A bar that drives eight pipette pistons slides up to 15.7 mm along a ground stainless shaft, 3 mm h6, and needs a plain bearing in each end of its moulded PEI boss, which is 24 mm long with a 4.5 mm bore and a wall of about 1 mm. The outer pistons are 31.5 mm from the middle of the row and may lag by 0.03 mm at most, so play on the shaft has to stay near 0.02 mm; the side load is only about 1 N, from one dry seal at the end of the row. The bearings stay in place while the head is autoclaved at 121 °C, and 10,000 are needed a year.

What matters here is a bore that is still true after pressing in. The bearing is turned from C360 brass and reamed to 3.010 to 3.016 mm; the program draws the middle, 3.013 mm. A bore of 3.02 mm would give 0.02 mm of play only on a shaft of full size; h6 lets the shaft be 0.006 mm thinner, and the play of 0.026 mm would then be too much for the outer pistons. The reamed bore gives 0.010 to 0.022 mm of play over the whole of h6. Brass is far stiffer than the PEI round it, so the press fit stretches the boss and hardly closes the bore. It also runs well on stainless steel and does not rust in steam.

The outside is 4.53 mm, 0.03 mm over the boss's bore, and knurled, so that it stays put if the plastic relaxes in the autoclave. A 0.2 mm chamfer on one end leads it in.

Each bearing is 6 mm long. Tilt depends on the distance between the outermost edges of the pair, which is the boss's full 24 mm. On the thinnest shaft a 3.02 mm bore would let the outer pistons lag by 0.026 / 24 × 31.5 = 0.034 mm, 0.004 mm over the limit; a bore of 3.016 mm at most keeps that to 0.022 / 24 × 31.5 = 0.029 mm. Longer bearings would not improve that. The load asks for nothing more either, as 1 N on 3 × 6 mm is under 0.1 MPa.

The part in build123d (millimetres):

```python
"""Bearing. Knurled outside, where it is pressed into the pushbar's boss"""

from build123d import *

BREAK = 0.2
UP = (Align.CENTER, Align.CENTER, Align.MIN)
SHAFT_D = 3
BEARING_D, BEARING_L, BEARING_BORE, BEARING_PRESS = 4.5, 6, SHAFT_D + 0.013, 0.03  # bore reamed to 3.010 to 3.016, for an h6 shaft
bore = BEARING_BORE
outside = BEARING_D + BEARING_PRESS
length = BEARING_L
lead = BREAK

with BuildPart() as part:
    Cylinder(outside / 2, length, align=UP)
    if lead:
        chamfer(part.edges().sort_by(Axis.Z)[-1], lead)
    Hole(bore / 2, 2 * length)

result = part.part
```
